This bar forms the long upper edge of a transformer tank and takes the pull of two lifting hooks. Dimensions are from its mid-length and its bottom edge.

- It fits between end plates 1,244 mm apart.
- A thin wall laps the lowest 10 mm of its outer face. A flat rim sits on its top.
- Hooks are welded at ±425 mm and need 54 mm of outer face below the top edge. At each, a plumb sling bears on hook and rim edge and pulls up with 10.75 kN, 55 mm out from that face.
- Vertical support comes from ribs at ±220 mm and posts centred at ±597 mm. The posts cover the inner face beyond ±572 mm.
- Outside each end is an oil chamber, open from ±554 mm outward, with its ceiling 21 mm up. Air must escape from under that ceiling into the tank.

Factor 1.5 against yield; 600 bars a year.

Bending and twist come together here. Between rib and post the hook gives 10.75 kN × 205 × 172 / 377 = 1.0 kNm of bending. The sling's offset from the bar's centre gives up to 10.75 kN × 64 mm = 688 Nm of twist.

A flat bar 18 × 70 mm has 68 MPa in bending and 108 MPa in torsional shear if all the twist goes one way, 199 MPa combined. At this thickness S235 yields at 225 MPa and allows only 150, so I choose S355, which yields at 345 and allows 230. A 12 mm bar would reach about 390 MPa.

The 70 mm height holds the 10 mm wall lap and the 54 mm hook, with 6 mm between them for the wall's seam.

The bar is sawn to 1,244 mm. One 6 mm vent is drilled near each end, 560 mm from the middle and 18 mm up. Its top edge is level with the chamber's ceiling, so no air stays trapped, and it clears the post.

The part in CadQuery (millimetres):

```python
"""Side collar. The origin is at the bar's centre, 35 mm above its bottom edge."""

import cadquery as cq

TANK_L = 1260
PLATE = 8  # for 0.3 bar above the oil's head
SIDE_COLLAR_T = 18
HALF_L = TANK_L / 2
OPEN_Y = HALF_L - PLATE
BASE_H = 140
TRAY_H = 90
FIN_H = 1000
LAP = 10  # the fins' ends lie on tray and collar, and the seam ties each straight to them
FIN_BOTTOM = BASE_H + TRAY_H - LAP
FIN_MID, FIN_TOP = FIN_BOTTOM + FIN_H / 2, FIN_BOTTOM + FIN_H
WING_WALL = 4
WING_H = 1030
WING_ROOF = FIN_MID + WING_H / 2 - WING_WALL
VENT_Y, VENT_D = 560, 6
VENT_Z = WING_ROOF - VENT_D / 2
COLLAR_H = 70
RIM_Z = FIN_TOP - LAP + COLLAR_H
COLLAR_Z = RIM_Z - COLLAR_H / 2

collar = (
    cq.Workplane("XY")
    .box(2 * OPEN_Y, SIDE_COLLAR_T, COLLAR_H)
    .faces("<Y")
    .workplane(origin=(0, 0, 0))
    .pushPoints([(-VENT_Y, VENT_Z - COLLAR_Z), (VENT_Y, VENT_Z - COLLAR_Z)])
    .hole(VENT_D)
)

result = collar
```
